Behind the cell of a toy drone's battery pack sits a small charging board, which this piece covers from below and supports. Taking the pack lid's underside and the rear face of the cell's case as datums, the case is 23.6 mm wide and 9.15 mm deep, and the lid narrows to 20 mm at the stern, 19.2 mm back. Two bosses of the lid, with 1.1 mm pilots for 1.4 × 4 mm pan-head screws, come down 2.75 mm at 10.5 mm back and 7.2 mm to each side. The board, which the bosses locate by 3.2 mm wide notches in its sides, is 17.4 mm wide, spans 2.5 to 17.9 mm back and has its underside 0.8 mm down; its charge lamp, 13.5 mm back and 2.5 mm left of centre, must be seen from below, and two 0.5 mm leads pass into the case 9.3 mm off centre, just under the lid. 200,000 a year.

A plain tub in ABS does this, drawn straight out of its mould without slides. Its walls are 1.05 mm. The floor slopes up from the case's full depth to 2.15 mm at the stern, so the pack ends in a smooth wedge, and the lower edges are rounded.

Four narrow ledges on the side walls carry the board and keep it up against the lid, so it needs no screws of its own.

The two screws enter from below. Their heads sit in 2.7 mm counterbores, under seats 1 mm thick that meet the lid's bosses. That leaves 3 mm of a 4 mm screw in the pilot.

A 1 mm hole in the floor shows the lamp. Two notches 1.2 mm wide in the front wall let the leads through. That wall is hidden against the case, so the gate goes there.

The model, in CadQuery:

```python
"""Battery tail, in the drone's coordinates: the lid's underside is at z = 26.45, the case's rear face at y = -31.5, and the stern lies toward -y."""

import math
import cadquery as cq

WALL = 1.05
DRAFT = math.tan(math.radians(0.7))
CLEAR_D = 1.6
CBORE_D = 2.7
SIDES = (1, -1)
STERN_Y = -50.7
CHIN_Z = 17.3
CHIN_W = 11.8
BELLY_R = 1.3
PACK_SEAM = -31.5
LID_Z = 26.45
VENT_D = 1
STERN_Z, STERN_W = 24.3, 10
TAIL_SCREWS, TAIL_SEAT = [(s * 7.2, -42) for s in SIDES], 22.7
CHARGE_LEAD_X, CHARGE_LEAD_Z = 9.3, LID_Z - 0.45
BOARD_T = 0.8
CHARGER_W = 17.4
CHARGER_Z = LID_Z - BOARD_T
CHARGE_LAMP = (-2.5, -45)


def post(d, root, tip, draft=DRAFT):
    """A boss or core pin on the z axis, d across at its tip and thicker toward its root."""
    profile = [(0, root), (d / 2 + draft * abs(tip - root), root), (d / 2, tip), (0, tip)]
    return cq.Workplane("XZ").polyline(profile).close().revolve(360, (0, 0, 0), (0, 1, 0))


def pad(x, y, root, tip, r=0):
    """A rib, pad or pocket that spans x and y at its tip and grows toward its root."""
    sections = []
    for z, grow in ((root, DRAFT * abs(tip - root)), (tip, 0)):
        section = cq.Sketch().rect(abs(x[1] - x[0]) + 2 * grow, abs(y[1] - y[0]) + 2 * grow)
        if r:
            section = section.vertices().fillet(r + grow)
        sections.append(section.moved(cq.Location((sum(x) / 2, sum(y) / 2, z))))
    return cq.Workplane("XY").placeSketch(*sections).loft(ruled=True)


def brick(x, y, z):
    size = [abs(b - a) for a, b in (x, y, z)]
    return cq.Workplane("XY").box(*size).translate((sum(x) / 2, sum(y) / 2, sum(z) / 2))


def trough(radius, *sections):
    """A tub along y with round lower edges, through sections of (y, half width at the top, floor, top)."""
    sketches = []
    for y, half, floor, top in sections:
        low = half - DRAFT * (top - floor)
        outline = [(low, floor), (half, top), (-half, top), (-low, floor), (low, floor)]
        sketch = cq.Sketch().polygon(outline).vertices("<Y").fillet(radius)
        sketches.append(sketch.moved(cq.Location((0, 0, -y))))
    return cq.Workplane("XZ").placeSketch(*sketches).loft(ruled=True)


def lead_notches():
    """Where the charge board's leads pass from the tail into the case."""
    return [
        brick(
            (s * (CHARGE_LEAD_X - 0.6), s * (CHARGE_LEAD_X + 0.6)),
            (PACK_SEAM - 1.6, PACK_SEAM + 1.3),
            (CHARGE_LEAD_Z - 0.45, LID_Z + 1),
        )
        for s in SIDES
    ]


def tail_tub(inset=0.0):
    top, front = LID_Z + bool(inset), PACK_SEAM - 0.1
    tub = trough(
        BELLY_R - inset,
        (front, CHIN_W - inset, CHIN_Z + 1.07 * inset, top),
        (STERN_Y, STERN_W - inset, STERN_Z + 1.07 * inset, top),
    )
    return tub.intersect(pad((-20, 20), (STERN_Y + inset + 0.13, front - inset - 0.13), top, top - 10))


def make_battery_tail():
    room = tail_tub(WALL)
    for x, y in TAIL_SCREWS:
        outside = math.copysign(14, x)
        room = room.cut(pad((x - math.copysign(2.3, x), outside), (y - 2.3, y + 2.3), CHIN_Z, TAIL_SEAT + 1, r=1.9))
        for ledge in (-48, -38):  # the charge board lies on these
            room = room.cut(pad((math.copysign(CHARGER_W / 2 - 0.8, x), outside), (ledge - 0.45, ledge + 0.45), CHIN_Z, CHARGER_Z))

    tail = tail_tub().cut(room)
    for x, y in TAIL_SCREWS:
        tail = tail.cut(post(CBORE_D, CHIN_Z, TAIL_SEAT).translate((x, y, 0)))
    for notch in lead_notches():
        tail = tail.cut(notch)
    tail = tail.cut(post(VENT_D, CHIN_Z, CHARGER_Z, 0).translate((*CHARGE_LAMP, 0)))  # shows the charge lamp
    for x, y in TAIL_SCREWS:
        tail = tail.cut(post(CLEAR_D, TAIL_SEAT - 1, TAIL_SEAT + 1.5, 0).translate((x, y, 0)))
    return tail


result = make_battery_tail()
```
